This is the housing of a small air-driven gripper. Datum: middle of the base, x along the piston, y along the jaws, z up; sizes in mm.

- Oval piston 25.8 × 13.8, 28.3 long, axis at z 9. Its middle slides from x −4.85 to 2.15, with a ring seal near each end.
- Slider above it, moving x ±3.5: keel 25.5 × 13.95 with underside at z 17.6; deck 27 × 27 from z 20.1. Its tongue, 3.5 × 10, enters the piston's middle.
- Closure: oval plug 26.5 × 14.5 with its stop face at x 16.3; flange, 39.7 × 15.3 over its two screw ears, from x 19.3 to 21.5; M3 screws at y ±16.
- Two rails on z 22: M3 at (±18.5, ±13.5), 2 mm dowels at (±14.5, ±16.5).
- Wrist plate: M4 at (±8, ±17), 3 mm dowels at (0, ±17).
- Two M5 air fittings, 8 bar.
- 1,000 a year.

Everything is located from this block, so I mill it from aluminium 6061-T6 bar, to 43 × 43 × 22 mm. Hard anodising and lapping give the seals a hard, smooth chamber.

The chamber is 26 × 14 mm and opens on one side only. That leaves a 2.5 mm blind end wall and one joint to seal. Above it, 1.6 mm of roof separates chamber and keel way, or 1.3 mm where the closure's seat begins. Taken as a strip 14 mm wide, like the keel way, and clamped at its edges, the thinnest roof sees 0.8 × 14² / (2 × 1.3²) = 46 MPa at 8 bar, against a yield strength of about 240 MPa.

The tongue's window is 11.3 × 10.8 mm, which holds the tongue and its travel with 0.4 mm to spare all round. Its lower edge is chamfered, because a seal crosses it during assembly. The closure's seat is 0.3 mm a side wider than the chamber, with 30° lead-ins, so the seals also pass the air passage uncut.

Both ports enter the +y face with straight 1.5 mm passages. The right one sits at z 14, above the closure's screw.

CAD program (FreeCAD, mm):

```python
"""Body."""

import math
import FreeCAD as App
import Part
from FreeCAD import Vector

STROKE = 7  # of each jaw
RAMP = 45  # angle of the ribs to the piston's travel
RAMP_RATIO = math.tan(math.radians(RAMP))
TRAVEL = round(STROKE / RAMP_RATIO, 2)  # of the piston
PITCH = {2: 0.4, 3: 0.5, 4: 0.7, 5: 0.8}  # ISO metric coarse
DRILL_POINT = 140
RUN_OUT = 2  # pitches of drilled hole under a blind thread
THREAD_MOUTH = 0.15  # countersink beyond a thread's major diameter
LEAD_IN = 0.3
SEAL_LEAD = 30  # angle of the lead-ins that a seal passes
REAM_STOCK = 0.2  # on the diameter
REAM_ROOM = 1  # drilled hole under a reamed one
BODY_W, BODY_L, BODY_H = 43, 43, 22
BODY_CORNER, BODY_EDGE = 1, 0.4
CHAMBER_W, CHAMBER_H, CHAMBER_Z = 26, 14, 9  # oval cylinder of 322 mm2
CHAMBER_END, CAP_X = -19, 16.3  # its blind end, and the face of the cap
SEAT_X = 15.4  # from here outward it is wider by a lead-in, so that the piston's seals pass clear of the air passage
PORT_M, PORT_DEPTH = 5, 5  # air ports in the far end face, M5 x 0.8 to ISO 16030
SPOT_D, SPOT_DEPTH = 12, 0.2  # spot faces for a fitting's seal and hexagon
PASSAGE_D = 1.5
PORTS = {"open": ((-17, CHAMBER_Z), (-18.2, CHAMBER_Z)), "close": ((14.7, 14), (15.8, 13.3))}  # x, z of port and passage; the right pair lies above a cap screw
PASSAGE_END = 10  # y at which the passages end, inside the chamber
MOUNT_M, MOUNT_DEPTH, MOUNT_X, MOUNT_Y = 4, 6, 16, 34  # four threads in the base
LOCATOR_D, LOCATOR_DEPTH = 3, 4  # two holes for ISO 8734 dowels between them
SCREW_DEPTH, CAP_SCREW_DEPTH = 6.1, 6.7  # threads of the guide screws and of the cap screws
DOWEL_DEPTH = 3
SCREW_X = 18.5
SCREW_Y = 13.5
DOWEL_X = 14.5
DOWEL_Y = 16.5
WAY_W, WAY_DEPTH, WAY_R = 14, 4.4, 2.2
END_ROOM = 0.4  # beyond each end of the travel, so that only the piston meets a stop
PLATE_W = 27
KEEL_L = 25.5
KEEL_H = 2.5
ROOT_R = 0.5  # of keel and tongue
WAY_L = KEEL_L + TRAVEL + 2 * END_ROOM
POCKET_W, POCKET_L, POCKET_R, POCKET_DEPTH = PLATE_W + TRAVEL + 2 * END_ROOM, 28, 7, WAY_DEPTH - KEEL_H + ROOT_R  # the deck touches it nowhere
DRIVER_T = 3.5
DRIVER_W = 10
WINDOW_L, WINDOW_W, WINDOW_R = TRAVEL + DRIVER_T + 2 * END_ROOM, DRIVER_W + 2 * END_ROOM, 1.7
WINDOW_EDGE = 0.4  # chamfered from below, for the seal that passes it on its way in
PISTON_L = CAP_X - CHAMBER_END - TRAVEL
FLANGE, FLANGE_T = 0.8, 2.2  # the flange's recess: beyond the chamber's wall, and deep
EAR_W, EAR_CORNER, EAR_BLEND, EAR_SLOPE = 8, 3.5, 4, 45
CAP_SCREW_Y = 16
SCREW_M = 3
DOWEL_D = 2
WAY_Z, ROOF_Z = BODY_H - WAY_DEPTH, CHAMBER_Z + CHAMBER_H / 2
PORT_Y = BODY_L / 2 - SPOT_DEPTH
PISTON_X = CHAMBER_END + PISTON_L / 2
WINDOW_X = PISTON_X + TRAVEL / 2
FLANGE_X = BODY_W / 2 - FLANGE_T
SEAL_LEAD_L = LEAD_IN / math.tan(math.radians(SEAL_LEAD))


def corners(x, y):
    """Four places about the middle."""
    return [(i * x, j * y) for i, j in ((-1, -1), (1, -1), (1, 1), (-1, 1))]


def rounded_polygon(outline, z=0):
    """A closed wire at height z through corners (x, y, radius)."""
    arcs = []
    for i, (x, y, radius) in enumerate(outline):
        corner = Vector(x, y, z)
        before, after = outline[i - 1], outline[(i + 1) % len(outline)]
        back = (Vector(before[0], before[1], z) - corner).normalize()
        ahead = (Vector(after[0], after[1], z) - corner).normalize()
        half = back.getAngle(ahead) / 2
        setback = radius / math.tan(half)
        middle = corner + (back + ahead).normalize() * (radius / math.sin(half) - radius)
        arcs.append((corner + back * setback, middle, corner + ahead * setback))
    edges = []
    for i, (start, middle, end) in enumerate(arcs):
        edges.append(Part.Arc(start, middle, end).toShape())
        edges.append(Part.LineSegment(end, arcs[(i + 1) % len(arcs)][0]).toShape())
    return Part.Wire(edges)


def rounded_rectangle(width, length, radius, z=0):
    return rounded_polygon([(x, y, radius) for x, y in corners(width / 2, length / 2)], z)


def slot(width, height, z=0):
    """A closed wire at height z with round ends."""
    r = height / 2
    c = width / 2 - r
    return Part.Wire([
        Part.LineSegment(Vector(-c, -r, z), Vector(c, -r, z)).toShape(),
        Part.Arc(Vector(c, -r, z), Vector(c + r, 0, z), Vector(c, r, z)).toShape(),
        Part.LineSegment(Vector(c, r, z), Vector(-c, r, z)).toShape(),
        Part.Arc(Vector(-c, r, z), Vector(-c - r, 0, z), Vector(-c, -r, z)).toShape(),
    ])


def oval(beyond):
    """Width and height of an outline that lies so far outside the chamber's wall."""
    return CHAMBER_W + 2 * beyond, CHAMBER_H + 2 * beyond


def flange_outline(inside):
    """Corners (x, y, radius), clockwise, of an outline that lies so far inside the cap's recess."""
    rim, ear, slope = CHAMBER_H / 2 + FLANGE - inside, EAR_W / 2 - inside, math.radians(EAR_SLOPE)
    shoulder = (CHAMBER_W - CHAMBER_H) / 2 + rim * math.tan(slope / 2)
    quarter = [(shoulder, rim, rim), (shoulder + (rim - ear) / math.tan(slope), ear, EAR_BLEND + inside), (CAP_SCREW_Y + ear, ear, EAR_CORNER - inside)]
    half = quarter + [(x, -y, radius) for x, y, radius in reversed(quarter)]
    return [(-shoulder, rim, rim), *half, *[(-x, -y, radius) for x, y, radius in half[:-1]]]


def across(shape, x):
    """The shape, set across the chamber, on its axis; its x, y and z become y, z and x."""
    return shape.transformed(App.Placement(Vector(x, 0, CHAMBER_Z), App.Rotation(Vector(1, 1, 1), 120)).toMatrix())


def point_length(d):
    """Length of a drill's point."""
    return d / 2 / math.tan(math.radians(DRILL_POINT / 2))


def drilled_depth(m, depth):
    """Full-diameter depth of the tap drill under a blind thread."""
    return depth + RUN_OUT * PITCH[m]


def blind_hole(d, depth, mouth, drill_d, drill_depth, flat=False):
    """A countersunk hole down from z = 0, tapped or reamed to depth, with the drilled hole under it."""
    tip = drill_depth + (0 if flat else point_length(drill_d))
    points = [(0, 0), (0, -tip), (drill_d / 2, -drill_depth), (drill_d / 2, -depth), (d / 2, -depth), (d / 2, -mouth), (d / 2 + mouth, 0), (0, 0)]
    profile = Part.Face(Part.makePolygon([Vector(x, 0, z) for x, z in points]))
    return profile.revolve(Vector(0, 0, 0), Vector(0, 0, 1), 360)


def tapped_hole(m, depth, flat=False):
    return blind_hole(m, depth, THREAD_MOUTH, m - PITCH[m], drilled_depth(m, depth), flat)


def reamed_hole(d, depth):
    return blind_hole(d, depth, LEAD_IN, d - REAM_STOCK, depth + REAM_ROOM)


def placed(hole, mouth, out):
    """The hole, with its mouth at a point of a face that looks outward along out."""
    return hole.transformed(App.Placement(mouth, App.Rotation(Vector(0, 0, 1), out)).toMatrix())


screw_thread, mount_thread, port = tapped_hole(SCREW_M, SCREW_DEPTH), tapped_hole(MOUNT_M, MOUNT_DEPTH), tapped_hole(PORT_M, PORT_DEPTH, flat=True)
dowel_hole, locator = reamed_hole(DOWEL_D, DOWEL_DEPTH), reamed_hole(LOCATOR_D, LOCATOR_DEPTH)
cap_thread = tapped_hole(SCREW_M, CAP_SCREW_DEPTH)
recess = Part.Face(rounded_polygon(flange_outline(0))).extrude(Vector(0, 0, FLANGE_T))

body = Part.Face(rounded_rectangle(BODY_W, BODY_L, BODY_CORNER)).extrude(Vector(0, 0, BODY_H))
body = body.makeChamfer(BODY_EDGE, [e for e in body.Edges if e.BoundBox.ZLength < 0.01])

# pocket of the cam plate's deck, and way of its keel
body = body.cut(Part.Face(rounded_rectangle(POCKET_W, POCKET_L, POCKET_R, BODY_H)).extrude(Vector(0, 0, -POCKET_DEPTH)))
pocket_rim = [
    e for e in body.Edges
    if e.BoundBox.ZMin > BODY_H - 0.01
    and abs(e.CenterOfMass.x) < POCKET_W / 2 + 0.01
    and abs(e.CenterOfMass.y) < POCKET_L / 2 + 0.01
]
body = body.makeChamfer(LEAD_IN, pocket_rim)
body = body.cut(Part.Face(rounded_rectangle(WAY_L, WAY_W, WAY_R, BODY_H)).extrude(Vector(0, 0, -WAY_DEPTH)))

# chamber and cap seat, each behind a lead-in
for mouth, end, beyond in ((SEAT_X, CHAMBER_END, 0), (FLANGE_X, SEAT_X, LEAD_IN)):
    bore = Part.Face(slot(*oval(beyond))).extrude(Vector(0, 0, end - mouth))
    body = body.cut(across(bore, mouth))
    lead = Part.makeLoft([slot(*oval(beyond), -SEAL_LEAD_L), slot(*oval(beyond + LEAD_IN))], True, True)
    body = body.cut(across(lead, mouth))

# recess and threads of the cap
body = body.cut(across(recess, FLANGE_X))
for y in (-CAP_SCREW_Y, CAP_SCREW_Y):
    body = body.cut(placed(cap_thread, Vector(FLANGE_X, y, CHAMBER_Z), Vector(1, 0, 0)))

# window of the tongue
roof = Vector(WINDOW_X, 0, ROOF_Z)
window = Part.Face(rounded_rectangle(WINDOW_L, WINDOW_W, WINDOW_R)).extrude(Vector(0, 0, WAY_Z - ROOF_Z))
body = body.cut(window.translated(roof))
window_edge = Part.makeLoft([
    rounded_rectangle(WINDOW_L + 2 * WINDOW_EDGE, WINDOW_W + 2 * WINDOW_EDGE, WINDOW_R + WINDOW_EDGE),
    rounded_rectangle(WINDOW_L, WINDOW_W, WINDOW_R, WINDOW_EDGE),
], True, True)
body = body.cut(window_edge.translated(roof))

# air ports and their passages
for (port_x, port_z), (passage_x, passage_z) in PORTS.values():
    body = body.cut(Part.makeCylinder(SPOT_D / 2, SPOT_DEPTH, Vector(port_x, BODY_L / 2, port_z), Vector(0, -1, 0)))
    body = body.cut(placed(port, Vector(port_x, PORT_Y, port_z), Vector(0, 1, 0)))
    body = body.cut(Part.makeCylinder(PASSAGE_D / 2, BODY_L / 2 - PASSAGE_END, Vector(passage_x, PASSAGE_END, passage_z), Vector(0, 1, 0)))

# threads and dowel holes of the guides
for x, y in corners(SCREW_X, SCREW_Y):
    body = body.cut(screw_thread.translated(Vector(x, y, BODY_H)))
for x, y in corners(DOWEL_X, DOWEL_Y):
    body = body.cut(dowel_hole.translated(Vector(x, y, BODY_H)))

# mounting face
for x, y in corners(MOUNT_X / 2, MOUNT_Y / 2):
    body = body.cut(placed(mount_thread, Vector(x, y, 0), Vector(0, 0, -1)))
for y in (-MOUNT_Y / 2, MOUNT_Y / 2):
    body = body.cut(placed(locator, Vector(0, y, 0), Vector(0, 0, -1)))

result = body
Part.show(result)
```
